Everything below a robot's shoulder hangs on this bracket, which joins the roll drive's output to the back of the arm twist drive. The datum is the roll axis on the output face, which looks forward: 18 mm spigot, six M4 on a 36 mm circle and a 4 mm dowel. The twist drive hangs with its axis vertical, 31 mm behind that face, and its back 81 mm below the roll axis: 28 mm spigot, four M3 on a 38 mm circle and a 3 mm dowel. With 2 kg in the hand and the arm level, the bracket holds 27 N m in either plane. Droop at the hand matters. Behind the output face nothing may stand higher than 53 mm below the axis; covers leave 15 mm ahead of the face and 39 mm round the axis. Lower down they narrow: 62 mm below the axis and 27 mm to either side, they leave 11.6 mm ahead of the face. The covers fix to it from front, rear and side, on left and right arms alike. We need 120 a year.

Two seats at right angles, which set the arm's direction, call for one piece: an angle milled from 6061-T6. Its holes enter from five sides, which takes five clampings on a three-axis mill, or two on a five-axis one.

Each seat is 7 mm thick. The upright leg is 54 mm wide, and at 7 mm throughout it would see 6 × 27,000 / (54 × 7²) = 61 MPa with the arm forward. That is safe but springy. So the leg is 12 mm thick down to 62 mm below the axis, which below the output's seat cuts the stress to 21 MPa and makes the leg five times as stiff in bending.

A 45 mm recess, 5 mm deep, brings the M4 heads back to a 7 mm seat and below the surface. Where the leg meets the foot, an 8 mm haunch stiffens the corner from behind. Its top is 55 mm below the axis, clear of the shoulder.

The two lower corners of the 12 mm leg are rounded to 6 mm, as seen from the front. Left square, they would stand 0.4 mm into the front cover.

M3 threads for the covers lie in the front, the rear edge and both sides, mirrored about the middle, so that one bracket fits either arm.

The part in FreeCAD (millimetres):

```python
"""Roll bracket. The origin lies on the roll axis, 31 behind the output face; -Y looks forward and Z up."""

import math
import FreeCAD as App
import Part
from FreeCAD import Vector

X, Y, Z = Vector(1, 0, 0), Vector(0, 1, 0), Vector(0, 0, 1)
SIDES = (1, -1)  # the robot's left, the robot's right
LEAD = 0.5
DOWEL_FIT = 0.02
PITCH = {3: 0.5, 4: 0.7, 5: 0.8, 6: 1, 8: 1.25}
CORE = {3: 2.5, 4: 3.3, 5: 4.2, 6: 5, 8: 6.8}
CLEAR = {3: 3.4, 4: 4.5, 5: 5.5, 6: 6.6, 8: 9}
THREAD_DEPTH = {3: 7, 4: 9.5, 5: 11.5, 6: 13.5, 8: 18}
LARGE = {"m": 4, "out_bolts": (36, 6, 30), "out_pilot": 18}
MEDIUM = {"length": 54, "m": 3, "case_bolts": (38, 4, 45), "case_pilot": 28}
CASE_PIN_ANGLE = 180
SHOULDER_ROLL = App.Placement(Vector(0, -31, 0), App.Rotation(-X, -Z, -Y))
ARM_TWIST = App.Placement(Vector(0, 0, -135), App.Rotation(Y, X, -Z))
BRACKET_T = 7
ROLL_HALF = 27
ROLL_RIB, ROLL_HAUNCH, CORNER_R = (12, 45, -62, 6), (-23, -55), 2  # the thick leg: thickness, recess, lower end, radius of its lower corners; its haunch: where its back lies along Y, top
CAP_SCREW = (12.5, 60)
ROLL_FIX_X = 10


def bolt_circle(pattern, plane):
    d, count, first = pattern
    angles = [math.radians(first + 360 * k / count) for k in range(count)]
    return [plane.multVec(Vector(d / 2 * math.cos(a), d / 2 * math.sin(a), 0)) for a in angles]


def drill(shape, points, way, d, depth, lead=0):
    for p in points:
        shape = shape.cut(Part.makeCylinder(d / 2, depth, p, way))
        if lead:
            shape = shape.cut(Part.makeCone(d / 2 + lead, d / 2, lead, p, way))
    return shape


def tap(shape, points, way, m, through=0):
    shape = drill(shape, points, way, m, through or THREAD_DEPTH[m])
    if not through:
        shape = drill(shape, points, way, CORE[m], THREAD_DEPTH[m] + 3 * PITCH[m])
    return shape


def dowel_hole(shape, points, way, d, depth):
    """Reamed to slide on a dowel."""
    return drill(shape, points, way, d + DOWEL_FIT, depth)


def tongue(y, radius, low, thick):
    """One leg of a bracket: round about the roll axis, square at its lower end."""
    right, left = Vector(radius, y, 0), Vector(-radius, y, 0)
    low_right, low_left = Vector(radius, y, low), Vector(-radius, y, low)
    outline = Part.Wire([
        Part.Arc(right, Vector(0, y, radius), left).toShape(),
        Part.LineSegment(left, low_left).toShape(),
        Part.LineSegment(low_left, low_right).toShape(),
        Part.LineSegment(low_right, right).toShape(),
    ])
    return Part.Face(outline).extrude(Vector(0, -thick, 0))


def rear_of(drive, plane):
    return plane * App.Placement(Vector(0, 0, -drive["length"]), App.Rotation())


def output_seat(shape, drive, plane, thick):
    """Pilot bore, dowel hole and bolt circle for an actuator's output."""
    way = plane.Rotation.multVec(Z)
    pin = bolt_circle((drive["out_bolts"][0], 1, 0), plane)
    shape = drill(shape, [plane.Base], way, drive["out_pilot"], thick, LEAD)
    shape = dowel_hole(shape, pin, way, drive["m"], thick)
    return drill(shape, bolt_circle(drive["out_bolts"], plane), way, CLEAR[drive["m"]], thick)


def case_seat(shape, drive, plane, thick):
    """Pilot bore, dowel hole and bolt circle for the back of an actuator's case."""
    rear = rear_of(drive, plane)
    way = -plane.Rotation.multVec(Z)
    pin = bolt_circle((drive["case_bolts"][0], 1, CASE_PIN_ANGLE), rear)
    shape = drill(shape, [rear.Base], way, drive["case_pilot"], thick, LEAD)
    shape = dowel_hole(shape, pin, way, drive["m"], thick)
    return drill(shape, bolt_circle(drive["case_bolts"], rear), way, CLEAR[drive["m"]], thick)


def cap_screws(side, y):
    radius, angle = CAP_SCREW
    return [Vector(s * side * radius * math.cos(math.radians(angle)), y, s * radius * math.sin(math.radians(angle))) for s in SIDES]


ROLL_PLATE_Z = rear_of(MEDIUM, ARM_TWIST).Base.z + BRACKET_T / 2
ROLL_FACE_Y = SHOULDER_ROLL.Base.y - BRACKET_T


def roll_fixings(y):
    return [Vector(s * ROLL_FIX_X, y, ROLL_PLATE_Z) for s in SIDES]


face, foot = SHOULDER_ROLL.Base.y, rear_of(MEDIUM, ARM_TWIST).Base.z
(thick, recess, low, low_r), (deep, top) = ROLL_RIB, ROLL_HAUNCH

part = tongue(face, ROLL_HALF, low, thick)
low_corners = [e for e in part.Edges
               if abs(e.CenterOfMass.z - low) < 0.01 and abs(abs(e.CenterOfMass.x) - ROLL_HALF) < 0.01]
part = part.makeFillet(low_r, low_corners)  # clear of the front cover, which narrows here
part = part.fuse(tongue(face, ROLL_HALF, foot, BRACKET_T)).removeSplitter()
part = drill(part, [Vector(0, face - thick, 0)], Y, recess, thick - BRACKET_T)

outline = [(-ROLL_HALF, ROLL_FACE_Y), (-ROLL_HALF, 14), (-14, ROLL_HALF), (14, ROLL_HALF), (ROLL_HALF, 14), (ROLL_HALF, ROLL_FACE_Y)]
points = [Vector(x, y, foot) for x, y in outline]
plate = Part.Face(Part.makePolygon(points + points[:1])).extrude(Vector(0, 0, BRACKET_T))
haunch = Part.makeBox(2 * ROLL_HALF, deep - face, top - foot, Vector(-ROLL_HALF, face, foot))
part = part.fuse(plate).fuse(haunch).removeSplitter()

corners = [Vector(0, face, top), Vector(0, deep, foot + BRACKET_T)]
part = part.makeFillet(CORNER_R, [e for e in part.Edges if any((e.CenterOfMass - c).Length < 0.01 for c in corners)])

part = output_seat(part, LARGE, SHOULDER_ROLL, BRACKET_T)
part = case_seat(part, MEDIUM, ARM_TWIST, BRACKET_T)
part = tap(part, cap_screws(1, ROLL_FACE_Y) + cap_screws(-1, ROLL_FACE_Y), Y, 3, BRACKET_T)
part = tap(part, roll_fixings(ROLL_HALF), -Y, 3)
for s in SIDES:
    part = tap(part, [Vector(s * ROLL_HALF, 0, ROLL_PLATE_Z)], Vector(-s, 0, 0), 3)

result = part
Part.show(result)
```
